Inside each pole of a 20 A, 600 V breaker, current enters at a wire lug and must reach the fixed contact, which lies deeper in the case. This conductor joins the two. Distances run from the contact's centre toward the lug; heights from the lower seat.
- Contact tip: 5 x 7 mm, brazed on top at 0, pressed down with 7 N.
- Arc runner: 8 mm wide, brazed on top from 3.7 mm.
- Lower seat: a 2.9 mm screw at 14 mm.
- Upper seat: 30 mm high. A lug 14 mm wide and 12 mm long is centred at 34 mm, held by an M4 screw from below.
- Between the seats, the only way up is a passage from 19.6 to 23.1 mm, 10.7 mm wide.
- The case must stay closed to the arc there, and faults reach 14 kA.
- 9,000 a year.

The path climbs 30 mm through a narrow passage, so a strip with two right-angle bends does it in one piece, with no joint along the way to heat up. It is copper ETP, for conductivity, blanked and bent in a progressive die, which 9,000 a year justifies.

The section is 10 x 2 mm. The width fits the 10.7 mm passage with about 0.35 mm each side, and the 2 mm riser stands 20 to 22 mm from the contact, clear of both passage walls. The least copper is beside the lug's screw hole: (10 - 4.5) x 2 = 11 mm², or 20 / 11 = 1.8 A/mm², which is light loading.

The foot runs 4 mm past the contact's centre, so the 7 mm tip is supported over its whole length. Holes of 3.2 and 4.5 mm clear the two screws. The inside bend radius is 2 mm, one thickness, which soft copper takes without cracking.

CAD program (build123d, mm):

```python
"""Line strap. y runs toward the lug, with the contact's centre at y = 36; z runs up, with the lower seat at z = 10."""

from build123d import *

ADD = Mode.ADD
CUT = Mode.SUBTRACT
PAD = 10
SHELF = 40
ROOM = 60
LUG_Y = 70
STRAP_T = 2
CONTACT_Y = 36
LINE_SCREW = 50


def rod(points, d, lo, hi, mode=ADD, plane=Plane.XY):
    with BuildSketch(plane.offset(lo)) as plan, Locations(*points):
        Circle(d / 2)
    extrude(plan.sketch, hi - lo, dir=plane.z_dir, mode=mode)


def holes(points, d, plane=Plane.XY):
    rod(points, d, -500, 500, CUT, plane)


def bent(points, t, lo, hi, plane=Plane.YZ, r=None):
    """Sheet of thickness t along a middle line, with inside radius r."""
    with BuildSketch(plane.offset(lo)) as section:
        with BuildLine():
            middle = Wire(FilletPolyline(*points, radius=(r or t) + t / 2, mode=Mode.PRIVATE).edges())
            add(middle.offset_2d(t / 2, side=Side.LEFT))
        make_face()
        add(Face(middle.offset_2d(t / 2, side=Side.RIGHT)))
    extrude(section.sketch, hi - lo, dir=plane.z_dir)


low, high, riser = PAD + STRAP_T / 2, SHELF + STRAP_T / 2, ROOM - 3
with BuildPart() as p:
    bent([(CONTACT_Y - 4, low), (riser, low), (riser, high), (LUG_Y + 6, high)], STRAP_T, -5, 5)
    holes([(0, LINE_SCREW)], 3.2)
    holes([(0, LUG_Y)], 4.5)

result = p.part
```
